- Seals a plastic wire cover on top of a motor to IP65. Lengths run forward from the frame's rear end, widths from the middle.
- Below: a flat 34.4 mm wide with 3 mm shoulder radii. Behind the frame's end it continues on a bracket that falls by 1.5°.
- Above: the cover's rim, 34 long and 35.6 wide, centred at 13 mm, with 2 mm walls; in front a solid block 4.5 long and 11.4 wide.
- Two screws at 17.8 mm, 13.7 either side, through 5 mm stops that hold the rim 1.25 mm off the flat.
- To stay open: a wire notch 17 wide, from 0 to 3.8 mm; an earth terminal, 5.7 mm across, under a lock washer 6.2 mm across, at 5.5 mm and 12.2 to one side; two screw heads of a lead clamp, 4.2 mm across, at 21.7 mm and 6.8 either side.
- 100,000 a year.

Two small screws and a plastic rim can't squeeze solid rubber evenly, and the surface drops by about 0.1 mm over the bracket. Closed-cell silicone sponge, 2 mm thick, follows it: the stops squeeze it to 1.25 mm, by 0.75. Being flat, it is cut on a steel-rule die.

The outline is 35 x 36.6 mm, half a millimetre beyond the rim all round, so a slightly shifted gasket still lies under the wall. The band is 3 mm wide, and 5 mm in front, under the cover's solid block.

The screws pass 5.3 mm holes, with 3 mm of sponge between hole and window. Ahead of them the window narrows to 19.4 mm, which gives wide lands. The sponge round the screws clears the clamp's screw heads by 0.2 mm. Behind them it is 30.6 mm wide, for notch and earth terminal. The terminal's lock washer just reaches the window's edge, but stays 0.5 mm inside the cover's wall, so the sponge under the wall is left alone. The window's corners are rounded by 0.8 mm.

The part in build123d (millimetres):

```python
"""Power cover gasket; z = 0 lies on the motor, x runs forward from the cover's middle, 13 mm ahead of the frame's rear end.

LID_X and LID_SCREW_X count from the motor's mounting face, 73.5 mm ahead of that end.
"""

from build123d import *

STOP_D = 5
STOP_PLAY = 0.3
LID_X = -60.5
LID_L = 34
LID_W = 35.6
LID_GASKET_LAP = 0.5
LID_GASKET_T, LID_GASKET_BAND = 2, 3  # sponge, squeezed by 0.75, so that it also follows the bracket's draft
LID_SCREW_X = -55.7
LID_SCREW_Y = 13.7
GLAND_L = 4.5
LID_SCREWS = [(LID_SCREW_X - LID_X, side * LID_SCREW_Y) for side in (1, -1)]
GLAND_X = LID_L / 2 - GLAND_L  # in the power lead cover


def lid_gasket_outlines():
    """Outside and window; the window stops short of the gland and of both screws."""
    long, wide = LID_L + 2 * LID_GASKET_LAP, LID_W + 2 * LID_GASKET_LAP
    with BuildSketch() as outside:
        RectangleRounded(long, wide, 1)
    with BuildSketch() as window:
        rear = LID_GASKET_BAND - long / 2
        with Locations(((rear + GLAND_X) / 2, 0)):
            Rectangle(GLAND_X - rear, wide - 2 * LID_GASKET_BAND)
        for x, y in LID_SCREWS:
            with Locations((x, y)):
                Circle((STOP_D + STOP_PLAY) / 2 + LID_GASKET_BAND, mode=Mode.SUBTRACT)
            with Locations((x + LID_L / 2, y)):
                Rectangle(LID_L, STOP_D + LID_GASKET_BAND, mode=Mode.SUBTRACT)
        fillet(window.vertices(), 0.8)
    return outside.sketch, window.sketch


outside, window = lid_gasket_outlines()
with BuildPart() as gasket:
    extrude(outside, LID_GASKET_T)
    extrude(window, LID_GASKET_T, mode=Mode.SUBTRACT)
    with Locations(*LID_SCREWS):
        Hole((STOP_D + STOP_PLAY) / 2)

result = gasket.part
```
